- Hinges a grill's lid to a fixed tower; this is the left one of a pair.
- Datum: middle of the lid plate's rear edge, rim top; +z toward the food, handle −y, this knuckle on +x. Plate edge x 162.
- Lid shell: floor at z −31, M4 threads behind it at (128.5, −26) and (128.5, −44).
- Tower: wall x 172.5 to 175 with an upright slot 11.6 mm wide; pivot axis y 6, z 15.
- Tower ledge, 3 mm thick, x 169.2 to 172.5, y −21 to −35: underside at z −19 with the lid shut. It must stop the lid after 30 mm of rise and carry it at 36 mm.
- Upright, a tower nose 21 to 32 mm below the pivot must stop the lid; its face is z 13 here.
- Swung back at 36 mm of rise, the lid must stop level against the ledge's underside, which is then at z 13, y 33 to 47 here. It then sinks 6 mm to the table.
- Folded flat, the table is at z −67.5 and the lid needs support there.
- 50 N on any stop; about 130 °C. 60,000 a year.

The stops sit at fixed places round one pivot, so I gather them on a single cheek beside the plate, injection moulded in PA6-GF30 along x, with a slide along z for the shoe's recesses and screw holes. It stands at x 165.5, 3.5 mm clear of the hot plate's edge.

The journal is a tube, 11 mm outside and 6 mm inside, cored to avoid a sink. With 50 N about 6 mm from its root it sees 50 x 6/119 = 2.5 MPa. A disc of 19 mm radius behind it guides the lid sideways, 0.5 mm from the tower.

The lug is 8 mm long and 3 mm thick. Its upper face meets the ledge after 30 mm; at 36 mm its lower face clears the ledge's top and can rest there. The heel reaches 32 mm from the pivot, the full depth of the nose, with its face at z 13. When the lid is swung back, the same face stops under the ledge, which it overlaps by 5 mm.

A leg runs down to z −67.5 and carries the flat lid. The shoe under the shell is a closed box at its root, because the lid's leverage bends it there.

The part in FreeCAD (millimetres):

```python
"""Left knuckle, drawn from the brief's datum. Only RIM_Z, PIVOT_Z, LEDGE_UNDER and LEDGE_TOP are heights above the table, with the lid shut."""

import math
import FreeCAD as App
import Part
from FreeCAD import Vector

RIM_Z = 67.5
WALL, DRAFT = 2.3, 1  # mouldings
SLOPE = math.tan(math.radians(DRAFT))
M4_CLEAR = 4.5
SHELL_Z = -31
FRAME_X = 138.5
TAB_STEP = 10
SCREW_X = FRAME_X - TAB_STEP
HINGE_SCREWS = (-26, -44)
PIVOT_Y, PIVOT_DROP = 6, 15
PIVOT_Z, FLOAT = RIM_Z - PIVOT_DROP, 2 * PIVOT_DROP  # the shut lid floats so far, and this rise lays the plates level at 180 degrees
LIFT = 36  # at the top of the slots, the lugs pass over the ledges
JOURNAL_D = 11
JOURNAL_BORE = 6
JOURNAL_END = 179
WEB_X = 157.5
CHEEK_X = 165.5
CHEEK_OUT = 168.5
HUB_X = 172
LEDGE_UNDER, LEDGE_TOP = 86.5, 89.5
HUB_R, HEEL_L, HEEL_W, LUG_FROM, LUG_TO = 19, 32, 10, 31, 39  # the lid's stops
HEEL_OFFSET, LUG_OFFSET, LUG_T = LEDGE_UNDER - PIVOT_Z - LIFT, LEDGE_TOP - PIVOT_Z - LIFT, LIFT - FLOAT - (LEDGE_TOP - LEDGE_UNDER)
PEG, PEG_D, WEB_TOP = (-56.5, -15.5), 4.5, -12.5
BLOCK_X = 142
SHOE_X, SHOE_T, SHOE_W, SHOE_H = 120, 3, 34, 11


def outline(x, points):
    """A closed polygon of (y, z) points, square to the X axis."""
    return Part.makePolygon([Vector(x, y, z) for y, z in [*points, points[0]]])


def level_outline(z, points):
    """A closed polygon of (x, y) points, square to the Z axis."""
    return Part.makePolygon([Vector(x, y, z) for x, y in [*points, points[0]]])


def drafted(wire, depth, along=Vector(1, 0, 0)):
    """A prism on an outline, along X by default, with sharp corners and drafted sides."""
    inset = abs(depth) * SLOPE
    end = wire.makeOffset2D(-inset, join=2).Wires[0].translated(along * depth)
    return Part.makeLoft([wire, end], True, True)


def rounded(core, radius, depth, along=Vector(1, 0, 0)):
    """A drafted prism whose outline runs at a radius round a core polygon."""
    inset = abs(depth) * SLOPE
    start = core.makeOffset2D(radius).Wires[0]
    end = core.makeOffset2D(radius - inset).Wires[0].translated(along * depth)
    return Part.makeLoft([start, end], True, True)


def drafted_disc(x, y, z, radius, depth):
    """A round prism along X with a drafted side."""
    return Part.makeCone(radius, radius - abs(depth) * SLOPE, abs(depth), Vector(x, y, z), Vector(depth, 0, 0))


def shoe(root):
    """The ribbed tongue by which the knuckle is screwed through the shell to the M4 threads behind it"""
    middle = sum(HINGE_SCREWS) / 2
    length, width = BLOCK_X - SHOE_X - 3, SHOE_W / 2 - 1.5 - WALL
    x, step = SHOE_X + WALL + length / 2, (SHOE_W / 2 - 1.5) / 2
    up = Vector(0, 0, 1)
    radius = 2
    u, v = length / 2 - radius, width / 2 - radius
    recesses = [
        rounded(
            level_outline(SHELL_Z - SHOE_H, [(x - u, y - v), (x + u, y - v), (x + u, y + v), (x - u, y + v)]),
            radius, SHOE_H - SHOE_T, up,
        )
        for y in (middle - step, middle + step)
    ]
    holes = [
        Part.makeCylinder(M4_CLEAR / 2, SHOE_H, Vector(SCREW_X, y, SHELL_Z - SHOE_H))
        for y in HINGE_SCREWS
    ]
    tongue = level_outline(SHELL_Z, [(SHOE_X, middle + SHOE_W / 2 - 0.5), (SHOE_X, middle - SHOE_W / 2 + 0.5),
                                     (root, middle - SHOE_W / 2), (root, middle + SHOE_W / 2)])
    return drafted(tongue, -SHOE_H, up).cut(recesses).cut(holes)


def hub(x, depth, inset=0):
    """The thrust disc round the journal, with the heel that stops the lid."""
    face = PIVOT_DROP + HEEL_OFFSET
    disc = drafted_disc(x, PIVOT_Y, PIVOT_DROP, HUB_R - inset, depth)
    heel = outline(x, [(PIVOT_Y, face - inset), (PIVOT_Y, -2 + inset), (PIVOT_Y + HEEL_L - inset, face - HEEL_W + inset),
                       (PIVOT_Y + HEEL_L - inset, face - inset)])
    return disc.fuse(drafted(heel, depth))


def make_left_knuckle():
    """A cheek beside the lid with journal, heel, lug and side peg; its leg carries the lid when folded flat."""
    lug_z = PIVOT_DROP - LUG_OFFSET
    lug_near, lug_far = PIVOT_Y - LUG_FROM, PIVOT_Y - LUG_TO
    leg = [(10, WEB_TOP), (-60, WEB_TOP), (-53.5, -43), (-31, -RIM_Z), (-12, -RIM_Z), (-2, -31)]
    cheek = [leg[0], (15, 11), (lug_near + 4, 11), (lug_near + 1, lug_z + 0.5), (lug_far - 1, lug_z + 0.5),
             (lug_far - 1, WEB_TOP), *leg[1:]]

    lug = outline(CHEEK_X, [(lug_near, lug_z), (lug_far, lug_z), (lug_far, lug_z - LUG_T), (lug_near, lug_z - LUG_T)])
    knuckle = (
        drafted(outline(CHEEK_X, leg), WEB_X - CHEEK_X)
        .fuse(drafted(outline(CHEEK_X, cheek), CHEEK_OUT - CHEEK_X))
        .fuse(hub(CHEEK_X, HUB_X - CHEEK_X))
        .fuse(drafted(lug, HUB_X - CHEEK_X))
        .fuse(drafted_disc(CHEEK_X, *PEG, PEG_D / 2, HUB_X - CHEEK_X))
        .fuse(shoe(WEB_X + 1))
        .cut(hub(HUB_X, CHEEK_X + WALL - HUB_X, WALL))
    )

    # The leg is hollow round the foot of the peg
    depth = WEB_X + WALL - CHEEK_OUT
    foot_r = PEG_D / 2 + 0.1
    peg_foot = Part.makeCone(foot_r, foot_r + abs(depth) * SLOPE, abs(depth), Vector(CHEEK_OUT, *PEG), Vector(-1, 0, 0))
    hollow = outline(CHEEK_OUT, leg).makeOffset2D(-WALL, join=2).Wires[0]
    knuckle = knuckle.cut(drafted(hollow, depth).cut(peg_foot))

    # The shoe's root is a closed box, which bears the lid's leverage
    radius = 1.5
    y, z = sum(HINGE_SCREWS) / 2, SHELL_Z - SHOE_H / 2
    v, w = (SHOE_W - 2 * WALL - 0.5) / 2 - radius, (SHOE_H - 2 * WALL) / 2 - radius
    root = outline(WEB_X + WALL + 1, [(y - v, z - w), (y + v, z - w), (y + v, z + w), (y - v, z + w)])
    knuckle = knuckle.cut(rounded(root, radius, BLOCK_X + 0.5 - WEB_X - WALL))

    # The journal is a cored tube on a collar
    foot, along = Vector(CHEEK_X + WALL, PIVOT_Y, PIVOT_DROP), Vector(1, 0, 0)
    length = JOURNAL_END - CHEEK_X - WALL
    journal = Part.makeCone(JOURNAL_D / 2 + 0.06, JOURNAL_D / 2 - 0.08, length, foot, along)
    collar = Part.makeCone(JOURNAL_D / 2 + 1.6, JOURNAL_D / 2 + 1.5, HUB_X - CHEEK_X - WALL, foot, along)
    bore = Part.makeCone(JOURNAL_BORE / 2, JOURNAL_BORE / 2 + 0.2, length, foot, along)
    return knuckle.fuse(journal).fuse(collar).cut(bore).removeSplitter()


result = make_left_knuckle()
Part.show(result)
```
